- The sliding jaw of a hand clamp: it carries one pad, the handle and the squeeze mechanism.
- Datum: the bar's middle, and a plane 12 mm behind the pad's back. x runs away from the work, y toward the pad.
- Bar: 19 × 6 mm, straight through.
- Pad: 51 × 34 mm, centred at y 79.5, takes 1,330 N along x. It slides down onto a T, 25 mm wide and 4.5 mm thick.
- Trigger: 20 mm wide, with a 9.5 mm neck, swings 13° on an 8 × 17 mm pin at (32, 45.5).
- Release lever: on a 4 × 28 mm pin at (53, −18.5).
- Drive plate: 24 mm wide, rests against a stop at (41.1, −8).
- Brake plate: rocks on an edge at (63.4, 24) and presses 1,330 N toward the work. Its spring, 24 mm across, ends at x 93.
- Drive plate, springs and pins go in from one side; the brake plate and both levers from below.
- Damp workshop; 20,000 a year.

So many seats in one piece, 20,000 times a year, call for a moulding. PA6-GF30 is stiff enough and needs no machining.

The box is 32 mm wide. A 3.5 mm far wall and a recess for a thin cover leave 27.3 mm for the 24 mm plate and spring. The bar runs in a guide at each end of the box, as far apart as it allows. With the brake loaded at y 24, each guide carries (79.5 − 24) × 1,330 / 82, about 0.9 kN, taken between their inner ends. The guides widen by 0.6° toward their mouths, so that side cores draw out.

The arm is 20 mm wide, with two windows to keep its walls from growing thick. A slot that runs up from the grip takes the trigger's neck, and a 15 mm boss supports the pin. Both pin seats are blind, so the pins drop in from the open side and covers can trap them.

The grip is hollow for the two levers, and its back is recessed for a soft skin. Narrow slots and holes from the far side core the thick corners.

The part in CadQuery (millimetres):

```python
"""Body."""

import cadquery as cq
from math import atan2, copysign, degrees, hypot, radians, sqrt, tan

EDGE = 1.2
ARM_BLEND = 1
DRAFT = 1
CORE_DRAFT = 0.6
WALL = 3.5
CORING_W = 3
PLAY = 0.2
BOX_W = 32
ARM_W = 20
TRIGGER_W = 20
BAR_H = 19
BAR_R = 1
BAR_T = 6
PAD_Y = 79.5
BODY_SEAT_X = -12
FLANGE_X, FLANGE_T, FLANGE_H, FLANGE_W = 6.5, 4.5, 41, 25
BARB = [(15, 0), (14.5, 0.7), (12, 0)]  # (y, depth) of the groove across the flange, into which the pad snaps
BODY_SEAT = cq.Location((BODY_SEAT_X, PAD_Y, 0), (0, 1, 0), 180)
BOX_TOP, BOX_BOTTOM, BOX_REAR, BOX_R, BOX_EDGE, RIM, SCREW_PITCH = 29, -24, 102.5, 7.5, 1.8, 3, 90.5
HORN_X, INLAY_TOP, GRIP_BOW, GRIP_R, PLATE_BOW, PLATE_R = 93.5, -26.5, 260, 14, 107, 3.5
BELOW = -150
BEHIND = 110
# Outlines are lists of corners: x, y, radius of the rounding, radius of the arc to the next corner
BOX = [(0, BOX_BOTTOM, BOX_R), (0, BOX_TOP, BOX_R), (BOX_REAR, BOX_TOP, BOX_R, 60), (BOX_REAR, BOX_BOTTOM, BOX_R)]
GRIP = [(HORN_X, BOX_BOTTOM, 1), (HORN_X, -32.5, 6), (88, -38, 2), (88, -124, 5), (78.5, -139.5, 2.5), (64, -128, 6, GRIP_BOW),
        (41, BOX_BOTTOM, 17)]
GRIP_BACK = [(BEHIND, 0), (BEHIND, -33.5), (66.5, -38.5, 17), (90.5, -109, 100), (77.5, BELOW)]
INLAY = [(49.5, INLAY_TOP, 7), (BEHIND, INLAY_TOP), (100, BELOW), (68, -125.5, 8, GRIP_BOW)]
ARM = [(BODY_SEAT_X, 58.5, 1.5), (BODY_SEAT_X, 96.5, 1.5, 143), (94, 23.5, 1.5), (5.5, 23.5, 1.5, -32)]
ARM_WINDOWS = [[(0, 90, 0.6, 124), (57.5, 60.5, 1), (45.5, 51.5, 1, -130)],
               [(48, 47, 1), (61.5, 57, 2, PLATE_BOW), (85.5, 30, 1), (56, 30, 1.5, -PLATE_BOW)]]
ARM_PLATE = [(-9.5, 90, PLATE_R, PLATE_BOW), (51.5, 29.5, PLATE_R), (10.5, 29.5, PLATE_R, -37), (-9.5, 61, PLATE_R)]
ARM_SCREWS = [(-6, 84.5), (45.5, 33), (14, 33), (-6, 63)]
COVER_SCREWS = [(x, y) for x in (BOX_R, BOX_R + SCREW_PITCH) for y in (BOX_BOTTOM + BOX_R, BOX_TOP - BOX_R)]
COVER_SCREW, ARM_SCREW = (3.9, 13, 7.4, 3.2), (2.2, 9.5, 4.2, 1.8)  # diameter, length, head diameter, head height
REST_LEAN = 1.6
LOAD_Y = 24
NOSE_X = 42
LEDGE_X = 63.4
REST_Y = -8
REST_X = NOSE_X - (LOAD_Y - REST_Y) * tan(radians(REST_LEAN))
COVER_T = 1.2
ARM_PLATE_T = 2.5
SKIN = 2
HOLLOW_R = 8.5
BOSS_H = 1.2
PILOT = 0.85
COVER_Z, ARM_PLATE_Z = BOX_W / 2 - COVER_T, ARM_W / 2 - ARM_PLATE_T
FRONT_X, FORK_STOP_X, REAR_X, FLOOR_Y, ROOF_Y, LEDGE_R = 11.3, 60.4, 93.5, BOX_BOTTOM + RIM, BOX_TOP - RIM, 15
REST = [(37.5, -16.5, 1), (37.5, REST_Y - 4, 2), *[(REST_X - 0.3, REST_Y + dy, 2) for dy in (-1, 1)], (39, REST_Y + 5, 3)]
LEDGE = [(58, ROOF_Y, 1), (FORK_STOP_X, 16, 3), (FORK_STOP_X, 12, 0.6), (61.8, 12, 0.6),
         (LEDGE_X - 0.2, LOAD_Y - 1.5, 0, -LEDGE_R), (LEDGE_X, ROOF_Y, 0.5)]
PIN_LUG = [(58, FLOOR_Y, 1.5), (58, -13.5, 3), (48.3, -13.5, 2), (48.3, -16.5, 0.8)]
ROOM = [*REST, (40, ROOF_Y, 1.5), *LEDGE, (REAR_X, ROOF_Y, 1.5), (REAR_X, FLOOR_Y, 1.5), *PIN_LUG]
GUIDE_ROOMS = [(((x, y), length, height, 1.5), floor) for x, length in ((6, 5.5), (100.5, 7))  # all stop a wall short of the bar
               for y, height, floor in ((1, 28, BAR_T / 2 + RIM), (15.3, 4.4, WALL / 2))]
ARM_HOLLOW = [(-9, 65.5, 1.5), (-9, 82, 1.5), (-3.5, 82, 2.5), (-3.5, 87, 1, PLATE_BOW), (34.5, 58.3, 0.5), (16.5, 58.3, 3),
              (13.5, 36.5, 1), (10.3, 36.5, 1, -38), (-4.5, 58, 1), (-3.5, 65.5, 2.5)]
ARM_CORINGS = [((-8.5, 89.5), (-1, 90.5)), ((50, 31), (52, 31)), ((47, 38), (45, 48.5))]  # slots from the far side
CORE_BACK = [(70.5, 0), (70.5, -57, 20), (84, -105, 100), (78, BELOW)]
HORN_RIB = ((77, -32), 22, 2.5, 1)
NECK_ROOM = [(FRONT_X + 0.5, 27, 1), (15.9, 27.5, 1), (20.3, 59), (34.3, 59), (42, 48, 5), (43.2, 31.3, 2), (47.9, 29.7, 1)]
HOLLOW = [(FRONT_X - 1.5, BELOW), *NECK_ROOM, (48.4, -12.5), (67, -12.5), (67.5, -57.5, 23), (76.5, -88, 77), (77.5, BELOW)]
BODY_CORINGS = [(6, -BOX_W / 2, 0.8, [(6, -16.5), (6.5, 22.5), (100.2, -16.6), (99, 22.5)]),  # diameter, mouth, floor, places
                (CORING_W, -BOX_W / 2, ARM_PLATE_Z - 1.5, [(9.6, 30.5), (60, 59.5)]), (2, COVER_Z, 9, [(9.8, 25)])]
TRIGGER_PIN = (32, 45.5)
TRIGGER_PIN_D = 8
TRIGGER_PIN_L = 17
BOSS_D = 15
NECK_W = 9.5
SHOULDER_ROOM = cq.Location((0, 1.2, 0), (0, 0, 1), 3.2)
SHOULDER = [(2 * BELOW, BOX_W / 2, 0), (18.3, BOX_W / 2, 0), (25.8, NECK_W / 2, 5), (PAD_Y, NECK_W / 2 - 0.6, 0)]  # (y, z)
RELEASE_PIN = (53, -18.5)
RELEASE_PIN_D = 4
RELEASE_PIN_L = 28


def side(start, end, bow):
    """For any point, how far it lies to the left of a line or arc, and which way left is there."""
    left = 1j * (end - start) / abs(end - start)
    if not bow:
        return lambda point: (((point - start) / left).real, left)
    sign = copysign(1, bow)
    centre = (start + end) / 2 - sign * sqrt(bow**2 - abs(end - start) ** 2 / 4) * left
    return lambda point: (sign * (abs(point - centre) - abs(bow)), sign * (point - centre) / abs(point - centre))


def corner_arc(corner, radius, before, after, left):
    """First, middle and last point of a corner's rounding, with both sides moved to the left."""
    turn = (before(corner)[1].conjugate() * after(corner)[1]).imag
    reach = copysign(radius, turn) if radius else left
    centre = corner
    for _ in range(12):
        (gap_1, way_1), (gap_2, way_2) = before(centre), after(centre)
        centre += 1j * ((reach - gap_2) * way_1 - (reach - gap_1) * way_2) / (way_1.conjugate() * way_2).imag
    middle = way_1 + way_2
    return [centre - (reach - left) * way for way in (way_1, middle / abs(middle), way_2)]


def xy(point):
    return point.real, point.imag


def outline(corners, inset=0, plane="XY", level=0):
    """A wire of lines and arcs with rounded corners."""
    corners = [(complex(x, y), *(*rest, 0, 0)[:2]) for x, y, *rest in corners]
    pairs = list(zip(corners, corners[1:] + corners[:1]))
    sides = [side(start[0], end[0], start[2]) for start, end in pairs]
    area = sum((start[0].conjugate() * end[0]).imag for start, end in pairs)
    left = inset if area > 0 else -inset
    arcs = [corner_arc(corner, radius, before, after, left)
            for (corner, radius, _), before, after in zip(corners, sides[-1:] + sides[:-1], sides)]
    wire = cq.Workplane(plane).workplane(offset=level).moveTo(*xy(arcs[0][0]))
    for (_, radius, bow), run, (_, middle, start), (end, _, _) in zip(corners, sides, arcs, arcs[1:] + arcs[:1]):
        if radius:
            wire = wire.threePointArc(xy(middle), xy(start))
        if bow:
            chord = (start + end) / 2
            gap, way = run(chord)
            wire = wire.threePointArc(xy(chord + (left - gap) * way), xy(end))
        else:
            wire = wire.lineTo(*xy(end))
    return wire.wire().val()


def oblong(centre, length, height, radius=0):
    x, y = centre
    return [(x + i * length / 2, y + j * height / 2, radius) for i, j in ((1, 1), (1, -1), (-1, -1), (-1, 1))]


def disc(centre, diameter, start, end, taper=CORE_DRAFT):
    """A round prism, narrowing on its way."""
    height = abs(end - start)
    return cq.Solid.makeCone(diameter / 2, diameter / 2 - height * tan(radians(taper)), height,
                             cq.Vector(*centre, start), cq.Vector(0, 0, end - start))


def slot(start, end, width, bottom, top, taper=CORE_DRAFT):
    """A slot between two centres, narrowing upward."""
    (x1, y1), (x2, y2) = start, end
    length, angle = hypot(x2 - x1, y2 - y1) + width, degrees(atan2(y2 - y1, x2 - x1))
    less = 2 * (top - bottom) * tan(radians(taper))
    return (
        cq.Workplane("XY", origin=((x1 + x2) / 2, (y1 + y2) / 2, bottom))
        .slot2D(length, width, angle)
        .workplane(offset=top - bottom)
        .slot2D(length - less, width - less, angle)
        .loft(ruled=True)
    )


def prism(corners, start, end, taper=CORE_DRAFT, plane="XY", inset=0):
    """The outline extruded from one level to another, narrowing on its way."""
    narrower = inset + abs(end - start) * tan(radians(taper))
    ends = [outline(corners, inset, plane, start), outline(corners, narrower, plane, end)]
    return cq.Workplane(obj=cq.Solid.makeLoft(ends, True))


def slab(corners, width, edge=EDGE, near=None, lean=0, taper=DRAFT):
    """The outline drafted both ways from the parting plane. Its rim is rounded, or only the run of it `near` a corner.
    `lean` tilts the sides about x, as draft for a side core."""
    spare = 2 if lean else 0
    top = width / 2 + spare
    half = prism(corners, 0, top, taper)
    if edge:
        run = cq.selectors.NearestToPointSelector((*near[:2], top)) if near else None
        half = half.faces(">Z").edges(run).fillet(edge)
    if lean:
        above = cq.Workplane("XY").box(4 * BEHIND, 4 * BEHIND, BEHIND, centered=(True, True, False))
        half = half.translate((0, 0, -spare)).rotate((0, 0, 0), (1, 0, 0), lean).intersect(above)
    return half.mirror("XY", union=True)


def pockets(corners, width, depth=None, taper=DRAFT):
    """A drafted pocket in each side; without a depth they meet and make a window."""
    return prism(corners, width / 2, width / 2 - depth if depth else 0, taper).mirror("XY", union=True)


def bar_slot(start, end, taper=CORE_DRAFT):
    """The bar's guide, which widens toward its mouth."""
    return prism(oblong((0, 0), BAR_H + 1.5 * PLAY, BAR_T + 1.5 * PLAY, BAR_R), start, end, -taper, "YZ")


def flange():
    """The T that a pad slides down; it tapers upward."""
    top, bottom, taper = FLANGE_H / 2, -FLANGE_H / 2, tan(radians(CORE_DRAFT))
    face = [(FLANGE_X + FLANGE_T / 2 - y * taper - depth, y) for y, depth in ((top, 0), *BARB, (bottom, 0))]
    face += [(FLANGE_X - FLANGE_T / 2 + y * taper, y) for y in (bottom, top)]
    neck = oblong((FLANGE_X / 2 - 1, -2), FLANGE_X, FLANGE_H - 6)
    return slab(face, FLANGE_W, 0).union(slab(neck, FLANGE_T, 0))


def jaw_arm(corners, windows, blend, seat):
    arm = slab(corners, ARM_W)
    for window in windows:
        arm = arm.cut(pockets(window, ARM_W))
    rims = [edge for face in arm.faces("|Z").vals() for wire in face.innerWires() for edge in wire.Edges()]
    arm = arm.newObject(rims).fillet(blend)
    return arm.union(cq.Workplane(obj=flange().val().moved(seat)))


def hull():
    """Box and grip as the hand feels them, and the zone of the soft skin."""
    rounding = (
        cq.Workplane("XY")
        .polyline([(50, BOX_BOTTOM), (105, BOX_BOTTOM), (105, -145), (50, -145)])
        .close()
        .extrude(BOX_W, both=True)
        .cut(slab([*GRIP_BACK, (0, BELOW), (0, 0)], BOX_W, GRIP_R, GRIP_BACK[-2]))
    )
    whole = slab(BOX + GRIP, BOX_W, BOX_EDGE).cut(rounding)
    core = slab([*CORE_BACK, (0, BELOW), (0, 0)], BOX_W - 2 * SKIN, GRIP_R - SKIN, CORE_BACK[-2])
    skin = pockets(INLAY, BOX_W + SKIN).cut(core).cut(slab(oblong(*HORN_RIB), BOX_W / 2, 0))
    return whole, skin


def shoulders(play=0):
    """The trigger narrows to its neck."""
    return prism(SHOULDER + [(y, -z, r) for y, z, r in reversed(SHOULDER)], -BEHIND, BEHIND, 0, "YZ", -play)


def grip_core():
    core = slab(HOLLOW, TRIGGER_W + 4 * PLAY, HOLLOW_R, HOLLOW[-2], -CORE_DRAFT)
    return core.intersect(cq.Workplane(obj=shoulders(PLAY).val().moved(SHOULDER_ROOM)))


def body_cores():
    """Both bar guides, the levers' hollow in the grip, and the blind seats of the levers' pins."""
    seats = [cq.Workplane("XY", origin=(*at, COVER_Z)).circle((d + PLAY / 2) / 2).extrude(-length / 2 - PLAY - COVER_Z)
             for at, d, length in ((TRIGGER_PIN, TRIGGER_PIN_D, TRIGGER_PIN_L), (RELEASE_PIN, RELEASE_PIN_D, RELEASE_PIN_L))]
    return [bar_slot(FRONT_X + 1, -1), bar_slot(REAR_X - 1, BEHIND), grip_core(), *seats]


whole, skin = hull()
body = (
    whole.cut(skin)
    .union(jaw_arm(ARM, ARM_WINDOWS, ARM_BLEND, BODY_SEAT))
    .cut(prism(BOX, BOX_W / 2, COVER_Z, inset=RIM - PLAY))
    .cut(prism(ARM_PLATE, ARM_W / 2, ARM_PLATE_Z, inset=-PLAY))
)

# The trigger pin's boss, rooms under both covers, ways for bar and levers, coring and screw holes
body = (
    body.union(cq.Workplane(obj=disc(TRIGGER_PIN, BOSS_D, ARM_PLATE_Z, ARM_PLATE_Z + BOSS_H)))
    .cut(prism(ARM_HOLLOW, ARM_PLATE_Z, WALL - ARM_W / 2))
    .cut(prism(ROOM, COVER_Z, WALL - BOX_W / 2))
)
for room, floor in GUIDE_ROOMS:
    body = body.cut(pockets(oblong(*room), BOX_W, BOX_W / 2 - floor))
for core in body_cores():
    body = body.cut(core)
for ends in ARM_CORINGS:
    body = body.cut(slot(*ends, CORING_W, -ARM_W / 2, ARM_PLATE_Z - 2))
holes = [disc(at, d, *levels) for d, *levels, places in BODY_CORINGS for at in places]
holes += [disc(at, PILOT * COVER_SCREW[0], COVER_Z, COVER_Z - COVER_SCREW[1]) for at in COVER_SCREWS]
holes += [disc(at, PILOT * ARM_SCREW[0], ARM_PLATE_Z, WALL - ARM_W / 2) for at in ARM_SCREWS]
body = body.cut(cq.Workplane("XY").newObject(holes))

result = body
```
